Our wall cabinet hangs on four M10 anchors through its back, which is only 1 mm cold-rolled steel. I need a part inside the back at each anchor to stop the sheet from dishing under the anchor's washer.

Take the anchor's axis as datum. The hole in the back is 11 mm and the washer may be up to 30 mm across. The nearest side wall and the roof or floor are each 59 mm from the axis. The part stays on the back for good and is painted with it.

Assume the worst wall: one anchor carries the whole 50 kg, or 490 N. It is used indoors. We need 2,000 a year.

The load is small; the thin sheet is the problem. A flat steel disc, 3 mm thick, is 27 times as stiff in bending as the 1 mm back, since stiffness goes with thickness cubed.

I make it 45 mm across. That leaves 7.5 mm all round a 30 mm washer for spot welds, and it stays well clear of the walls. The 11 mm hole matches the one in the back, so the anchor has the same play in both. In bearing, 490 N on a 10 mm bolt through 4 mm of steel is only 12 MPa.

DC01 welds readily to the back and takes the same powder coat. A round blank needs no orientation when it is placed. Laser cutting makes it in one step without a tool, and tumbling takes off the burr.

CAD program (CadQuery, mm):

```python
"""Wall pad."""

import cadquery as cq

ANCHOR_HOLE = 11
PAD, PAD_T = 45, 3

result = (
    cq.Workplane("XY")
    .circle(PAD / 2)
    .circle(ANCHOR_HOLE / 2)
    .extrude(PAD_T)
)
```
